Two flat cables, each 5×2.3 mm and laid flat to flat, leave an alarm box through a 9 mm round hole in a 2 mm wall, and this piece must close the gap round them and keep them from bending sharply at the wall. Measured from the hole's centre on the outside face, there is 5.2 mm of depth inwards before a cable anchor, which takes any pull, and 42 mm outwards. It has to go in by hand from outside and stay put through handling at 0 to 50 °C; the cables are threaded afterwards from inside, before their plugs are fitted, and 5,000 pieces are needed a year.

It has to flex with the cables and squeeze through a hole, so I mould it in thermoplastic elastomer, in a tool split along its axis round a core pin. A nose of 8.4 mm enters the 9 mm hole and swells to a 10.8 mm barb, which springs out behind the wall. A 12 mm flange stops it outside, and the 9.2 mm neck between them is a light squeeze in the hole.

The bore follows the pair of cables: 5.2 × 4.8 mm at the outer tip, widening to 5.9 × 5.5 mm at the inner end. That taper frees the pin and leads the cables in. While the bore is empty the barb folds easily; once filled, it has only about 0.4 mm a side to give, against the 0.9 mm it needs to come out.

The tail stands out 34 mm and thins from 8 to 7.4 mm, with about 0.7 mm of wall at its thinnest, so it bends gradually. A 9 mm bead thickens the mouth against tearing.

CAD program (CadQuery, mm):

```python
"""Cable boot. Pushed in by its flange, until the barb springs out behind the wall, whose outside is z = 0, with +z outwards."""

import math

import cadquery as cq

WALL = 2
BOSS_DRAFT = 0.5
BOOT_L, BOOT_ROOT_D, BOOT_TIP_D, BOOT_BEAD_D, BOOT_BEAD_R = 34, 8, 7.4, 9, 1.2
BOOT_HOLE_D, BOOT_SQUEEZE, BOOT_FLANGE_D, BOOT_LIP, BOOT_PLAY = 9, 0.2, 12, 1.5, 0.2
BOOT_NOSE_D, BOOT_NOSE_L, BOOT_BARB_D, BOOT_BARB_L = 8.4, 3, 10.8, 0.6  # a cone that starts smaller than the hole
FLAT_W = 5
FLAT_T = 2.3


def boot_bore():
    """Shaped to the two flat cables, which go in at its wide inner end."""
    length = BOOT_L + WALL + BOOT_NOSE_L
    grow = length * math.tan(math.radians(BOSS_DRAFT))
    w, h, r = FLAT_W + BOOT_PLAY, 2 * FLAT_T + BOOT_PLAY, (FLAT_T + BOOT_PLAY) / 2
    inner = cq.Sketch().rect(w + 2 * grow, h + 2 * grow).vertices().fillet(r + grow)
    outer = cq.Sketch().rect(w, h).vertices().fillet(r)
    return (
        cq.Workplane("XY", origin=(0, 0, -WALL - BOOT_NOSE_L))
        .placeSketch(inner, outer.moved(cq.Location(cq.Vector(0, 0, length))))
        .loft()
    )


flange, neck, barb, back = BOOT_FLANGE_D / 2, (BOOT_HOLE_D + BOOT_SQUEEZE) / 2, BOOT_BARB_D / 2, -WALL - BOOT_NOSE_L

# where the tapered sleeve runs into the round bead
bead_x, bead_z = BOOT_BEAD_D / 2 - BOOT_BEAD_R, BOOT_L - BOOT_BEAD_R
slope = (BOOT_ROOT_D - BOOT_TIP_D) / 2 / (bead_z - BOOT_LIP)
inset = BOOT_TIP_D / 2 - bead_x
drop = (
    -inset * slope + math.sqrt((inset * slope) ** 2 + (1 + slope**2) * (BOOT_BEAD_R**2 - inset**2))
) / (1 + slope**2)

boot = (
    cq.Workplane("XZ")
    .moveTo(0, back)
    .lineTo(BOOT_NOSE_D / 2, back)
    .lineTo(barb, -WALL - BOOT_BARB_L)
    .lineTo(barb, -WALL)
    .lineTo(neck, -WALL)
    .lineTo(neck, 0)
    .lineTo(flange, 0)
    .lineTo(flange, BOOT_LIP)
    .lineTo(BOOT_ROOT_D / 2, BOOT_LIP)
    .lineTo(BOOT_TIP_D / 2 + slope * drop, bead_z - drop)
    .threePointArc((BOOT_BEAD_D / 2, bead_z), (bead_x, BOOT_L))
    .lineTo(0, BOOT_L)
    .close()
    .revolve(360, (0, 0, 0), (0, 1, 0))
    .cut(boot_bore())
)

result = boot
```
